Belt tension in a conveyor take-up is held by a screw in a threaded 12 mm steel end plate. This part lengthens that thread on the plate's outer side and stays there for good.

- Screw: Tr26 x 5, right hand, greased and turned by hand.
- The thread must run on from the plate's without a step.
- The plate's front edge is 20 mm from the screw's axis; its back edge is 30 mm from it.
- The screw's plain 26 mm head comes to rest against this part at the end of its travel.
- Load: up to 5 kN along the screw, pulling this part away from the plate.
- Outdoors.
- Quantity: 3,000 a year.

Since it must stay on the plate for good under an outward pull, the nut is welded, and weldable S235 is the natural choice. It is turned from 36 mm hexagon bar. The flats give straight weld seams, and five of them are welded. The front flat is only 2 mm from the plate's edge, too little for a bead.

The nut is 14 mm thick. Both mouths are countersunk to 27 mm, which leads the screw in and receives its head, and leaves about 10.5 mm of full thread. Carrying all 5 kN alone, that thread would see 5,000/(π × 23.5 × 2.5 × 2.1) = 13 N/mm², modest for a greased thread that seldom turns.

To match the plate, the nut guides the tap that cuts the plate's thread after welding. The outer corners are bevelled at 30 degrees.

The model, in build123d:

```python
"""Fixed nut."""

from math import radians, tan
from build123d import *

FRAME_L = 520
THREAD_D, PITCH, FLANK, CREST_PLAY, FLANK_PLAY = 26, 5, 15, 0.25, 0.1
NUT_AF = 36
NUT_T = 14
NUT_BEVEL, NUT_MOUTH, NUT_LAND, NUT_OVER = 30, 27, 35, 43  # the bevels run out to these diameters
NUT_BORE = THREAD_D - PITCH
SHAFT_X = 109
NOSE = 88
NOSE_WALL = 16
WINDOW_W = 19
PAD_X = NOSE - NOSE_WALL - WINDOW_W - 2  # spot face that the screw's tip pushes on
SCREW_TURN = -10
SCREW_X = SHAFT_X + PAD_X


def groove_width(r, inside=False):
    """Width of the thread's groove at radius r, in the screw or inside a nut."""
    from_pitch_line = r - (THREAD_D - PITCH / 2) / 2
    return PITCH / 2 + FLANK_PLAY + 2 * tan(radians(FLANK)) * (-from_pitch_line if inside else from_pitch_line)


def groove_turn(root, mouth, flare=0):
    """One turn of the thread's groove, starting on the x axis; beyond mouth it opens at 45 degrees by flare."""
    flank = [(r, groove_width(r, root > mouth) / 2) for r in (root, mouth)]
    if flare:
        flank.append((mouth + flare, flank[-1][1] + flare))
    with BuildPart() as turn:
        with BuildSketch(Plane.XZ):
            Polygon(*[(r, -z) for r, z in flank], *flank[::-1], align=None)
        with BuildLine():
            Helix(PITCH, PITCH, THREAD_D / 2)
        sweep(is_frenet=True)
    return turn.part


def hexagon(thick, bore, mouth):
    """A slice of hexagon bar, bored, with bevelled corners and countersunk to mouth; two flats face along y."""
    slope = tan(radians(NUT_BEVEL))
    sink, drop = (mouth - bore) / 2 * slope, (NUT_OVER - NUT_LAND) / 2 * slope
    with BuildPart() as blank:
        with BuildSketch():
            RegularPolygon(NUT_AF / 2, 6, major_radius=False)
        extrude(amount=thick)
        with BuildSketch(Plane.XZ):
            Polygon((bore / 2, sink), (mouth / 2, 0), (NUT_LAND / 2, 0), (NUT_OVER / 2, drop), (NUT_OVER / 2, thick - drop),
                    (NUT_LAND / 2, thick), (mouth / 2, thick), (bore / 2, thick - sink), align=None)
        revolve(axis=Axis.Z, mode=Mode.INTERSECT)
    return blank.part


def nut_start(x, turn):
    """Where the groove crosses the x axis in a nut that stands at x, turned so far, on the screw."""
    return (SCREW_X - x + PITCH / 2 + PITCH * (turn - SCREW_TURN) / 360) % PITCH


start = nut_start(FRAME_L, 0)

blank, groove = hexagon(NUT_T, NUT_BORE, NUT_MOUTH), groove_turn(THREAD_D / 2 + CREST_PLAY, NUT_BORE / 2 - 0.5)
with BuildPart() as threaded:
    add(blank)
    with Locations([(0, 0, start + n * PITCH) for n in range(-2, NUT_T // PITCH + 2)]):
        add(groove, mode=Mode.SUBTRACT)

result = threaded.part
```
